This lid covers the dust bin of a robot vacuum cleaner and holds the bin down on its seals. Datum: the lid's centre in plan, level with the mouths of its two latches; x across, y forward, in mm.

- Opening: an ellipse of 154.5 x 86.5. The outside continues a dome of radius 430, whose crown is 65 behind and 20 above the datum.
- Push-push latches at x = ±70: mouth 7.6 x 6, inner slider 4.6 below the mouth when shut. A jaw on the outer side grips a catch 2 below the mouth and holds 20 N. A push of 1.3 releases it, and it rises 5.
- Underneath: a deck 3.95 below the dome, and at each latch a pocket 16 wide, its floor 5 below the datum.
- Bin: two sponge pads, 14 square, at (±38, -5), to be held down to 8 above the datum.
- Hand load 40 N. It lifts right out, without tools.
- Yearly need: 100,000.

The lid is a 2.5 mm ABS plate that follows the dome, 154 x 86 mm, with a 0.25 mm gap all round. It is moulded.

Each end carries a striker that reaches 4.6 mm into the latch, with a barb on its outer side for the jaw. The barb would be an undercut. A notch of 7 x 3.6 mm above it lets the upper mould half reach down and form it without a slide, and the notch shows the finger where to push.

A gap this narrow needs guidance on the way down. Ribs with slanting ends enter the latch pockets first and centre the lid from front to back, with about 0.4 mm of play each way when it is down. That is more than the gap, so the last fraction is left to the hand.

Three short ribs stand over each pad and end at the required 8 mm. They reach the pads without a thick block, which would sink the visible surface.

CAD program (CadQuery, mm):

```python
"""Lid. Pushed at its ends, it latches; pushed again, it springs up far enough to be gripped. The origin is 65 behind and 61 below the brief's datum."""

import cadquery as cq

SIDES = (1, -1)
SKIN = 2.5  # the lid's plate
WALL = 2
THIN = 1.6
RIB_DRAFT = 0.6  # degrees
TOP = 81
DOME_R = 430
LID_Y, LID_A, LID_B = 65, 77, 43
LID_NOTCH = (7, 3.6)
BIN_TOP = 63
BIN_PAD_X = 38
BIN_PAD_Y = 60
BIN_PAD = 14
BIN_PAD_FITTED = 4.4
LATCH_X, LATCH_Z, POCKET_Z, POCKET_W = LID_A - LID_NOTCH[0], 61, 56, 16
STRIKER_TIP, STRIKER_BARB = -4.6, (1.2, -2)


def tapered(x0, x1, y0, y1, wide, narrow, draft):
    """A rectangle between two x and two y at height wide, drawn in by the draft down to height narrow."""
    top = cq.Plane(((x0 + x1) / 2, (y0 + y1) / 2, wide), (1, 0, 0), (0, 0, -1))
    return cq.Workplane(top).rect(abs(x1 - x0), abs(y1 - y0)).extrude(wide - narrow, taper=draft)


def rib(x0, x1, y0, y1, root, tip):
    return tapered(x0, x1, y0, y1, root, tip, RIB_DRAFT)


def dome(depth):
    """All that lies this far or further under the top's sphere."""
    return cq.Workplane(cq.Plane((0, 0, TOP - DOME_R), (0, 0, -1), (1, 0, 0))).sphere(DOME_R - depth)


LATCHES = [cq.Location((s * LATCH_X, LID_Y, LATCH_Z), (0, 0, 1), 90 - 90 * s) for s in SIDES]


def notch():
    """The notch in the lid's end: the mould forms the striker's barb through it."""
    return rib(0, LID_NOTCH[0] + 2, -LID_NOTCH[1] / 2, LID_NOTCH[1] / 2, 10, STRIKER_BARB[1])


def lid_end():
    """The striker, and the pointed ribs that centre the lid as it goes down; origin on the latch's mouth"""
    root, tip, (barb, barb_z) = 10, POCKET_Z + 2 - LATCH_Z, STRIKER_BARB
    striker = (
        cq.Workplane("XZ")
        .polyline([
            (-3, root),
            (-3, STRIKER_TIP + 1.6),
            (-1.4, STRIKER_TIP),
            (0, STRIKER_TIP),
            (barb + 0.2, barb_z - 0.6),
            (barb + 0.2, root),
        ])
        .close()
        .extrude(3, both=True)
        .intersect(rib(-2.3, barb + 0.12, -1.7, 1.7, root, STRIKER_TIP))
    )
    left, right = [rib(-4, LID_NOTCH[0] - 1.2, e * 5.7, e * 7.1, root, tip) for e in SIDES]
    along = left.union(right).intersect(tapered(-20, LID_NOTCH[0] + 0.4, -20, 20, root, tip, 18))
    across = rib(-8.6, -7.1, 0.4 - POCKET_W / 2, POCKET_W / 2 - 0.4, root + 1, tip).intersect(
        tapered(-20, 20, -1 - POCKET_W / 2, POCKET_W / 2 + 1, root + 1, tip, 16)
    )
    return striker.union(along).union(across)


under = cq.Workplane("XY")
end = lid_end().val()
for place in LATCHES:
    under = under.union(cq.Workplane(obj=end.moved(place)))

# ribs that press the bin down by its pads
press = rib(-0.7, 0.7, 1.5 - BIN_PAD / 2, BIN_PAD / 2 - 1.5, TOP - 4, BIN_TOP + THIN + BIN_PAD_FITTED)
for s in SIDES:
    for i in (-1, 0, 1):
        under = under.union(press.translate((s * BIN_PAD_X + i * BIN_PAD / 3, BIN_PAD_Y, 0)))
under = under.intersect(dome(WALL / 2))

lid = (
    cq.Workplane("XY", origin=(0, LID_Y, 50))
    .ellipse(LID_A, LID_B)
    .extrude(TOP + 1 - 50)
    .intersect(dome(0))
    .cut(dome(SKIN))
    .union(under)
)
for place in LATCHES:
    lid = lid.cut(cq.Workplane(obj=notch().val().moved(place)))

result = lid
```
